This part joins both drive wheels and the rear castor of a 47 kg indoor robot, and tips on a cross bar so that all of them stay on the floor. Heights are from the floor, distances from the axle line.

Each axle offers a flat 77.5 mm up. A 36 mm long cap, centred 146 mm out, clamps it from below with four M6 screws on 20 × 28 mm. The wheel's middle is 196 mm out. The 12 mm pivot bar lies 60 mm behind and 60 mm up, in flanged bushes of 14 mm outside, between brackets 275 mm apart. The castor seats 96 mm up and 158 mm behind, on an M10 × 18 stem. Rubber stops 88 mm up, at 58 mm either side and 6 and 114 mm behind, allow 6 degrees each way.

Each wheel brings 120 N, tripled in knocks. Floors are wet. Yearly need: 2,000.

Axles, pivot and castor all sit at different heights, and one folded sheet can reach them all without a weld. I laser-cut it from 4 mm S235, bend it and zinc-plate it.

The main plate lies on the axle flats at 77.5 mm. A wing 60 mm wide reaches out over each clamp. Two ears, 48 mm wide, fold down to the pivot with their outer faces 272 mm apart, which leaves room for the bush flanges and 0.5 mm of play a side. The bush holes are reamed after bending, so that they line up. At the rear a 70 mm tongue steps up 18.5 mm to the castor's seat.

The wing is weakest across the inner pair of clamp holes, where 42.6 mm of width is left. There 120 N × 60 mm gives 63 MPa, and a triple knock 190 MPa, below the steel's 235 MPa. The clamp screws pull into M6 clinch nuts, since 4 mm is a short thread for them. Such nuts need 8.6 mm from their centre to an edge, or the edge can bulge and loosen their grip. A wing that ended with its clamp, 164 mm out, would leave the outer nuts 8 mm, which is 0.6 mm too little, so each wing reaches 165 mm out and leaves them 9 mm. The axle's flat stops at 164 mm, so a notch 12 mm wide and 1 mm deep in the middle of the wing's end keeps off the full round beyond it.

The model, in CadQuery:

```python
"""Rocker. A plate with a wing for each axle, two ears turned down for the pivot, and a tongue that steps up over the rear castor."""

import cadquery as cq

TYRE_R = 70
AXLE_FLAT = 7.5
CLAMP_X = 146
CLAMP_L = 36
CLAMP_PITCH = (20, 28)
CASTOR_Y = 158
CASTOR_H = 96
CASTOR_STEM = (10, 18)
ROCKER_Z = TYRE_R + AXLE_FLAT
ROCKER_T = 4
ROCKER_Y = (-30, 124)
WING_PAST, WING_NOTCH = 1, 12  # a wing reaches past its clamp, to give the outer nuts their edge; its notch keeps off the axle, whose flat stops with the clamp
TONGUE_W, TONGUE_END, ROCKER_TAIL = 70, 180, 140
PIVOT_Y = 60
PIVOT_Z = 60
EAR_X, EAR_W, EAR_LOW = 136, 48, 46
BUSH_D = 14
PLATE_Z = CASTOR_H
PLATE_T = 4
PLATE_TOP = PLATE_Z + PLATE_T
CLINCH = {3: (4.2, 6.3, 1.5), 4: (5.4, 7.9, 2), 6: (8.7, 11, 4)}  # self-clinching nuts: hole, outside, height
CLINCH_HOLE = {size: nut[0] for size, nut in CLINCH.items()}


def grid(pitch_x, pitch_y, at=(0, 0)):
    return [(at[0] + i * pitch_x / 2, at[1] + j * pitch_y / 2) for i in (-1, 1) for j in (-1, 1)]


CLAMP_SCREWS = [at for s in (1, -1) for at in grid(*CLAMP_PITCH, (s * CLAMP_X, 0))]

(front, back), level, wing, waist = ROCKER_Y, ROCKER_Z + ROCKER_T / 2, CLAMP_X + CLAMP_L / 2 + WING_PAST, EAR_X - 2 * ROCKER_T
top = ROCKER_Z + ROCKER_T
half = [(wing, front), (wing, -front), (waist, -front), (waist, PIVOT_Y + EAR_W / 2), (ROCKER_TAIL / 2, back)]

# plate with its wings
plate = (
    cq.Workplane("XY", origin=(0, 0, ROCKER_Z))
    .polyline(half + [(-x, y) for x, y in half[::-1]])
    .close()
    .extrude(ROCKER_T)
    .edges("|Z and (>X or <X)")
    .fillet(4)
)
for x in (waist, -waist):
    plate = plate.edges(cq.selectors.NearestToPointSelector((x, -front, level))).fillet(3)
notches = (
    cq.Workplane("XY")
    .pushPoints([(wing, 0), (-wing, 0)])
    .rect(2 * WING_PAST, WING_NOTCH)
    .extrude(PLATE_TOP)
)
plate = plate.cut(notches)

# ears, bent square with an inside radius of the sheet's thickness
ear_base = cq.Workplane("XY", origin=(0, PIVOT_Y, EAR_LOW))
ears = (
    ear_base.box(2 * EAR_X, EAR_W, top - EAR_LOW, centered=(True, True, False))
    .edges("|Y and >Z")
    .fillet(2 * ROCKER_T)
)
between = (
    ear_base.box(2 * (EAR_X - ROCKER_T), EAR_W, ROCKER_Z - EAR_LOW, centered=(True, True, False))
    .edges("|Y and >Z")
    .fillet(ROCKER_T)
)
ears = ears.cut(between)

# tongue, stepped up to the castor
riser_front = back + ROCKER_T
riser_back = riser_front + ROCKER_T
seat_top = CASTOR_H + ROCKER_T
tongue = (
    cq.Workplane("YZ")
    .polyline([
        (PIVOT_Y, ROCKER_Z),
        (riser_back, ROCKER_Z),
        (riser_back, CASTOR_H),
        (TONGUE_END, CASTOR_H),
        (TONGUE_END, seat_top),
        (riser_front, seat_top),
        (riser_front, top),
        (PIVOT_Y, top),
    ])
    .close()
    .extrude(TONGUE_W / 2, both=True)
)
for y, z, radius in (
    (riser_front, top, ROCKER_T),
    (riser_back, ROCKER_Z, 2 * ROCKER_T),
    (riser_back, CASTOR_H, ROCKER_T),
    (riser_front, seat_top, 2 * ROCKER_T),
):
    tongue = tongue.edges(cq.selectors.NearestToPointSelector((0, y, z))).fillet(radius)

# holes for the pivot, the clamps and the castor
bush = (
    cq.Workplane("YZ", origin=(-EAR_X, PIVOT_Y, PIVOT_Z))
    .circle(BUSH_D / 2)
    .extrude(2 * EAR_X)
)
screws = (
    cq.Workplane("XY", origin=(0, 0, ROCKER_Z))
    .pushPoints(CLAMP_SCREWS)
    .circle(CLINCH_HOLE[6] / 2)
    .extrude(PLATE_TOP)
)
stem = (
    cq.Workplane("XY", origin=(0, CASTOR_Y, ROCKER_Z))
    .circle((CASTOR_STEM[0] + 0.5) / 2)
    .extrude(PLATE_TOP)
)

result = plate.union(ears).union(tongue).cut(bush).cut(screws).cut(stem)
```
